Leads and a light guide, bundled 15 mm thick, leave a microscope stand's lower arm through its front face and go on in a corrugated hose; this piece guides them round the bend and holds the hose's end. The datum is a point on the centreline of the 92 mm wide face: the arm's slot is 28 mm wide and runs from 44 mm below it to 8 mm above, in a 9 mm aluminium wall, and the hose ends in a bonded cuff, 43 mm outside and 24 mm long, which should point up the arm but 25° toward its forward edge. The hose moves whenever the arm does and may be tugged with 50 N, the surface is wiped with disinfectant, and the yearly need is 300.

An oblique round seat that runs into a bent hollow would need slides in a mould, which 300 pieces a year don't repay. Sintered PA12 gives the shape without a tool, and paint closes its surface for wiping.

The cuff's seat is 43.2 mm across and 20 mm deep on its axis, so 4 mm of the cuff stays outside there. The body's end is square to the arm, so the slant leaves 14 mm of the cuff outside on the rear side and sinks it 6 mm on the forward side. With 2.4 mm of material above and below the seat, the body becomes 48 mm high. It is 64 mm wide, which holds the slanted seat and stays within the arm's face.

Inside, a passage 28 mm wide continues the arm's slot, and its sloping back leads the bundle round toward the hose. Two M4 screws, 28 mm apart, sit at the low lower end, clear of the slot and the seat. Their heads are sunk onto a 4 mm floor, so 12 mm screws still find 8 mm of thread in the arm's wall.

CAD program (CadQuery, mm):

```python
"""Hose outlet."""

import cadquery as cq

CLEAR = {2: 2.4, 2.5: 2.9, 3: 3.4, 4: 4.5, 5: 5.5, 6: 6.6, 8: 9, 10: 11}
SINK = {3: 6.5, 4: 8, 5: 10, 6: 11, 8: 15, 10: 18}  # counterbores
CUFF = (43, 24, 20)


def slab(corners, half_width):
    """A prism across y, centred on y = 0, from corners (x, z, radius)."""
    body = cq.Workplane("XZ").polyline([(x, z) for x, z, r in corners]).close().extrude(half_width, both=True)
    for x, z, r in corners:
        if r:
            body = body.edges(cq.selectors.NearestToPointSelector((x, 0, z))).fillet(r)
    return body


OUTLET_SCREWS = ((-57, -14), (-57, 14))
OUTLET_MOUTH = cq.Workplane("YZ", origin=(14, -4, 24)).transformed(rotate=(0, -25, 0))


def make_hose_outlet():
    """Leads the harness out of the lower arm and into the elbow hose; z = 0 lies on the arm."""
    outlet = slab(((-64, 0, 0), (14, 0, 0), (14, 48, 3), (-24, 48, 14), (-51, 8, 4), (-64, 6, 2)), 32)
    channel = slab(((-44, 0, 0), (6, 0, 0), (6, 38, 0), (-22, 38, 10), (-44, 8, 0)), 14)
    mouth = OUTLET_MOUTH.workplane(offset=12).circle((CUFF[0] + 0.2) / 2).extrude(-(CUFF[2] + 12))
    return (
        outlet.cut(channel)
        .cut(mouth)
        .copyWorkplane(cq.Workplane("XY", origin=(0, 0, 10)))
        .pushPoints(OUTLET_SCREWS)
        .cboreHole(CLEAR[4], SINK[4], 6, depth=10)
    )


result = make_hose_outlet()
```
